A roller carrier rocks on a ball joint above a drone's deck. It may lean 22° any way, but must stay in line with the craft to within half a degree. One of these parts stands ahead of the ball and one behind.

Heights are from the deck, distances from the ball's axis.
- The ball's centre is 21.5 mm up. A steel pin, 2.5 mm thick, points at it from the carrier and swings with it.
- The pin is held in a boss of 8.4 mm diameter, 30.5 to 34.5 mm from the ball's centre. Its tip is 14.5 mm from that centre.
- The carrier's flat underside is 20 mm above the ball's centre when level, and leans with the carrier.
- The joint's body is 18.5 mm across. The deck's flat pad reaches 36 mm out and is 29 mm wide. It has two M2 threaded inserts, 32 mm out and 10 mm to either side. A standoff, 6.4 mm over its corners and 6 mm high, stands 38.5 mm out.
- A 3 N push on a roller, 135 mm out, puts up to 16 N sideways on one pin, as play may let it bear before the other.
- The pin must not end the lean.

We need 50 a year.

The pin must rise and fall freely but not move sideways, which calls for an upright slot. It is 2.9 mm wide in a 3 mm wall standing 23 to 26 mm from the axis. The 0.2 mm of play each way at 26 mm allows 0.44°.

At full lean the pin's underside comes down to about 9.6 mm. The slot's floor is at 7.5, so the pin never lands on it. Upward, its centre is still at 30.8 mm on the wall's inner face, within the 32 mm prongs. They can be no taller: at full lean the carrier's underside comes down to about 32.3 mm over their outer corners.

The prongs taper from 28 mm over both at the floor to 13 at the top, so 16 N bends them with about 5 MPa. Printed solid in PETG on the back, they bend along the layers. The foot is only 2.5 mm thick, because the pin's boss swings down to about 4.7 mm above the deck. Two M2 screws hold it.

The part in CadQuery (millimetres):

```python
"""Guide fork. A guide pin runs in its slot and keeps the carrier in line with the craft; the pin never reaches the slot's floor.

x = 0 is the wall's inner face, 23 mm from the ball's axis, and x runs outward; z = 0 is the deck.
"""

import cadquery as cq

M2_CLEAR = 2.4
PIN_D = 2.5
FORK_X, FORK_T, FORK_H = 23, 3, 32
FORK_W, FORK_TOP_W, FORK_SLOT, FORK_FLOOR, FORK_EDGE = 28, 13, PIN_D + 0.4, 7.5, 0.6
FORK_FOOT, FORK_FOOT_T, FORK_SCREW = 12, 2.5, (32, 10)

side = (
    cq.Workplane("XZ")
    .polyline([(0, 1), (1, 0), (FORK_FOOT, 0), (FORK_FOOT, FORK_FOOT_T), (FORK_T + 3, FORK_FOOT_T), (FORK_T, FORK_FOOT_T + 2.5), (FORK_T, FORK_H), (0, FORK_H)])
    .close()
    .extrude(FORK_W / 2, both=True)
)
front = (
    cq.Workplane("YZ")
    .polyline([(FORK_W / 2, 0), (FORK_W / 2, FORK_FLOOR), (FORK_TOP_W / 2, FORK_H), (-FORK_TOP_W / 2, FORK_H), (-FORK_W / 2, FORK_FLOOR), (-FORK_W / 2, 0)])
    .close()
    .extrude(FORK_FOOT)
)
slot = (
    cq.Workplane("XY", origin=(0, 0, FORK_FLOOR))
    .box(3 * FORK_T, FORK_SLOT, FORK_H, centered=(True, True, False))
)

fork = side.intersect(front).cut(slot)
fork = fork.edges("|X").edges(">Z").chamfer(FORK_EDGE)
fork = (
    fork.copyWorkplane(cq.Workplane("XY", origin=(0, 0, FORK_FOOT_T)))
    .pushPoints([(FORK_SCREW[0] - FORK_X, side * FORK_SCREW[1]) for side in (-1, 1)])
    .hole(M2_CLEAR)
)

result = fork
```
